This part joins the drive box of an electric leg to the hinge at its foot. Distances run from the hinge pin's axis.

- The pin is Ø30 and turns in two needle bearings, 37 mm outside and 18 mm wide. The fork's slot is 44.3 mm wide and 39 mm deep below the pin, with a 2 mm thrust washer on each side. Its ears have a 32 mm radius.
- In use the leg stands 36° to 86° off the fork's own axis.
- The box's rear face lies at 80 mm. It has a 70 mm bore and four M10 threads on a 98 mm circle, at 45° to the pin's axis.
- An encoder, Ø58, ends level with that face inside the bore; its turning Ø20 hub reaches 7 mm further toward the pin.
- An overrun brings 63 kN push or 49 kN pull.
- 120 a year.

At 120 a year a forging die doesn't pay, so this is turned from toughened 42CrMo4 bar, then milled.

Flats 40 mm apart fill the slot between the washers and hold both needle bearings, with 3 mm between them for grease. The Ø65 head leaves about 950 mm² beside the bearing bore, so 49 kN gives 52 MPa. Its tapered nose reaches no further than 37 mm from the pin's axis, so it clears the slot's bottom by 2 mm at any angle. The flats run up to 52 mm, which clears the fork's ears.

Away from the pin the round body widens to Ø76, where it meets a flange of Ø120 × 13 mm. The M10 heads still clear the body by 3 mm. A 4 mm pilot centres the eye in the box.

The end is hollowed to Ø61, and to Ø24 further in, so the encoder and its hub touch nothing.

CAD program (build123d, mm):

```python
"""Foot eye."""

import math
from build123d import *

CLEAR = {3: 3.4, 4: 4.5, 5: 5.5, 6: 6.6, 8: 9, 10: 11, 12: 13.5}
PILOT_PLAY = 0.06
LEAD_IN = 0.5
EYE_W, EYE_D, EYE_END = 40, 65, 30
NEEDLE_D = 37
NEEDLE_SEAT = NEEDLE_D - 0.05  # the drawn cups hold by this press alone
REAR_S = 80
EYE_ROOT_D, EYE_FLAT_Z = 76, 52
EYE_FLANGE_D, EYE_FLANGE_T, EYE_PILOT, EYE_PCD = 120, 13, 70, 98
BULKHEAD_S = 144
BRAKE_L = 44
ENCODER_D = 58
ENCODER_L = 20
ENCODER_HUB_D = 20
ENCODER_COLLAR = 7
BRAKE_S = BULKHEAD_S - BRAKE_L
ENCODER_S = BRAKE_S - ENCODER_L


def circle_of(pcd, count, first=0):
    angles = [math.radians(first + 360 * k / count) for k in range(count)]
    return [(pcd / 2 * math.cos(a), pcd / 2 * math.sin(a)) for a in angles]


EYE_HOLES = circle_of(EYE_PCD, 4, 45)
EYE_NOSE = [(EYE_D - 25, -EYE_END), (EYE_D, 12.5 - EYE_END), (EYE_D, 20)]
FOOT_EYE_OUT = [*EYE_NOSE, (EYE_ROOT_D, REAR_S - EYE_FLANGE_T), (EYE_FLANGE_D, REAR_S - EYE_FLANGE_T, 1), (EYE_FLANGE_D, REAR_S, 0.5),
                (EYE_PILOT - PILOT_PLAY, REAR_S), (EYE_PILOT - PILOT_PLAY, REAR_S + 4, 1)]
FOOT_EYE_IN = [(ENCODER_HUB_D + 4, ENCODER_S - ENCODER_COLLAR - 2), (ENCODER_HUB_D + 4, ENCODER_S - 1.5), (ENCODER_D + 3, ENCODER_S - 1.5), (ENCODER_D + 3, REAR_S + 4, 0.5)]


def chamfered(profile, inside=False):
    """A turned profile with its chamfers worked out, as (diameter, z)."""
    way = 1 if inside else -1
    points = [Vector(p[0] / 2, p[1]) for p in profile]
    points = [points[0] + Vector(way, 0), *points, points[-1] + Vector(way, 0)]
    result = []
    for before, here, after, given in zip(points, points[1:], points[2:], profile):
        corner = [here + (other - here).normalized() * given[2] for other in (before, after)] if len(given) > 2 else [here]
        result += [(round(2 * p.X, 4), round(p.Y, 4)) for p in corner]
    return result


def half_section(outside, inside=None):
    """The face that is revolved about z."""
    out = chamfered(outside)
    back = chamfered(inside, True)[::-1] if inside else [(0, out[0][1])]
    if back[0][0] == 0:
        back.insert(0, (0, out[-1][1]))
    return Face(Wire.make_polygon([(d / 2, 0, z) for d, z in out + back]))


def bore_section(inside):
    """The face that a bore, through or blind, takes away."""
    return half_section(chamfered(inside, True))


def radial(angle, radius, z):
    """The plane that touches a round piece at that angle and height, facing outward."""
    out = Vector(1, 0, 0).rotate(Axis.Z, angle)
    return Plane(out * radius + Vector(0, 0, z), x_dir=(0, 0, 1), z_dir=out)


def top(z):
    return Plane.XY.offset(z)


def holes(face, points, d, depth):
    with Locations(face), Locations(*points):
        Cylinder(d / 2, depth, align=(Align.CENTER, Align.CENTER, Align.MAX), mode=Mode.SUBTRACT)


def through_bore(face, d, length):
    """A bore at the face's origin, with a lead-in at both mouths."""
    revolve(face * bore_section([(d, -length, LEAD_IN), (d, 0, LEAD_IN)]), Axis(face.origin, face.z_dir), mode=Mode.SUBTRACT)


def eye_flats(up_to):
    with BuildSketch(top(up_to)) as flats:
        with Locations((EYE_W, 0), (-EYE_W, 0)):
            Rectangle(EYE_W, 2 * EYE_D)
    return flats.sketch


flats = eye_flats(EYE_FLAT_Z)
with BuildPart() as eye:
    revolve(half_section(FOOT_EYE_OUT), Axis.Z)
    revolve(bore_section(FOOT_EYE_IN), Axis.Z, mode=Mode.SUBTRACT)
    extrude(flats, amount=-EYE_FLAT_Z - EYE_END, mode=Mode.SUBTRACT)
    through_bore(radial(0, EYE_W / 2, 0), NEEDLE_SEAT, EYE_W)
    holes(top(REAR_S), EYE_HOLES, CLEAR[10], EYE_FLANGE_T)

result = eye.part
```
